- Rolls a gate 67 mm along a vacuum box, then backs it while it is pressed on its port. 400 a year, run dry, baked at 150 °C.
- Datum: midway between the wheels, at the box's mid-height; x to the rear, z to the gate.
- Room: z -12 to 5.1, y ±41, x from -42.
- Wheel axles: 4 mm shanks, 8 mm long, at x ±13, z -0.2; treads centred on y ±35.6.
- Side bearings, 16 mm across: upright 4 mm axles at x ±32.5, y ±32.8; undersides at z 4.
- Gate: two ribs, y 9.5 to 19.5 each side. Outside them, four 3 mm links swing on 4 mm pins at x -11.2 and 16.8, z -7. While travelling, the ribs rest at x -30.4.
- A fixed stop, 17 mm wide, z -0.5 to 3.5, enters from the front.
- Rear: an M5 drive eye on the axis, 450 N; M8 spring screws at y ±14.5, z -1.8.
- The gate pushes down with 1250 N.

The gate's ribs and links must hang inside the carriage while wheels run outside it, so it is a frame. It is milled from 304 plate, and each side's axle and pin holes are reamed from one zero, so that the gate stays level.

The frame is 74 x 64 mm and 15 mm high, from z -10.5 to 4.5. That clears the box by 1.5 mm and the gate by 0.6 mm. The opening is 45.8 mm wide and leaves 9.1 mm side rails, enough for the 8 mm axle shanks. Its front face is the ribs' rest.

A notch, 21 mm wide, lets the fixed stop through and leaves a front bridge of 6.6 x 9 mm. Links and wheels are 14.4 mm apart sideways, which twists the rails. With half of that on this bridge, it sees 625 x 14.4/2/(6.6 x 9²/6) = about 50 MPa.

The rear bridge is 10 mm thick for the threads. Ears carry the side bearings over 2 mm deep pockets, so the bearings turn freely.

CAD program (build123d, mm):

```python
"""Carriage. A frame round the gate's ribs, which rest against the front of its opening while it travels."""

from math import radians, sin
from build123d import *

WELD_PLAY = 0.4  # of what fits in or round the welded box
BODY_W = 90
WALL = 4
INNER_W = BODY_W - 2 * WALL
LINK_T = 3
RIB_FRONT = -26.5
RIB_Y = 14.5
RIB_W = 10
TOGGLE_L = 10
TOGGLE_X = 14
TOGGLE_Z = -7
TOGGLE_PLAY = 0.2
TOGGLE_LEAN, SHUT_LEAN = 42, 16  # travelling and shut; beyond 10 degrees the seal's own force folds links on dry pins
TOGGLE_Y, TOGGLE_BACK = RIB_Y + RIB_W / 2 + TOGGLE_PLAY, TOGGLE_L * sin(radians(SHUT_LEAN))
OVERRUN = TOGGLE_L * sin(radians(TOGGLE_LEAN)) - TOGGLE_BACK
DOWEL_D = 4
DOWEL_HOLE = DOWEL_D - 0.02
CAR_L, CAR_W, CAR_BOTTOM, CAR_TOP, CAR_BRIDGE, CAR_R = 74, 64, -10.5, 4.5, 10, 4.5
EYE_THREAD = 5
WHEEL_BEARING = (5, 8.5, 16, 5)
WHEEL_X = 13
AXLE_SEAT, _, WHEEL_BORE, WHEEL_W = WHEEL_BEARING
AXLE_D = 4
AXLE_Z = -WELD_PLAY / 2
CORNERS = [(sx, sy) for sx in (-1, 1) for sy in (-1, 1)]
EAR_X, EAR_Y, EAR_Z, EAR_ROOM = 32.5, (INNER_W - WELD_PLAY - WHEEL_BORE) / 2, 2.5, WHEEL_BORE + 2
SIDE_ROLLERS = [(sx * EAR_X, sy * EAR_Y) for sx, sy in CORNERS]
AXLES = [(x, AXLE_Z) for x in (-WHEEL_X, WHEEL_X)]
TOGGLE_PINS = [(TOGGLE_BACK + x, TOGGLE_Z) for x in (-TOGGLE_X, TOGGLE_X)]
OPENING_FRONT, OPENING_REAR = RIB_FRONT - OVERRUN, CAR_L / 2 - CAR_BRIDGE
OPENING_W = 2 * (TOGGLE_Y + LINK_T + TOGGLE_PLAY)
SPRING_Z = -1.8
PLUG_D = 8
NOTCH_W = 21
NOTCH_Z = -1.5
UP = (Align.CENTER, Align.CENTER, Align.MIN)


def carriage_plan():
    with BuildSketch() as plan:
        Rectangle(CAR_L, CAR_W)
        with GridLocations(2 * EAR_X, 0, 2, 1):
            SlotCenterToCenter(2 * EAR_Y, CAR_L - 2 * EAR_X, rotation=90)
        offset(amount=CAR_R)
        offset(amount=-CAR_R)
        with Locations(((OPENING_FRONT + OPENING_REAR) / 2, 0)):
            RectangleRounded(OPENING_REAR - OPENING_FRONT, OPENING_W, CAR_R, mode=Mode.SUBTRACT)
    return plan.sketch


with BuildPart() as p:
    extrude(Pos(0, 0, CAR_BOTTOM) * carriage_plan(), CAR_TOP - CAR_BOTTOM)
    with Locations((OPENING_FRONT, 0, NOTCH_Z)):
        Box(2 * CAR_BRIDGE, NOTCH_W, 10, align=UP, mode=Mode.SUBTRACT)
    with Locations((0, 0, CAR_TOP)), Locations(*SIDE_ROLLERS):
        CounterBoreHole(AXLE_D / 2, EAR_ROOM / 2, CAR_TOP - EAR_Z)
    for places, d in ((AXLES, AXLE_D), (TOGGLE_PINS, DOWEL_HOLE)):
        with Locations(Plane.XZ), Locations(*places):
            Hole(d / 2)
    with Locations(Plane.YZ.offset(CAR_L / 2)):
        Hole(EYE_THREAD / 2, CAR_BRIDGE + 1)
        with Locations((-RIB_Y, SPRING_Z), (RIB_Y, SPRING_Z)):
            Hole(PLUG_D / 2, CAR_BRIDGE + 1)

result = p.part
```
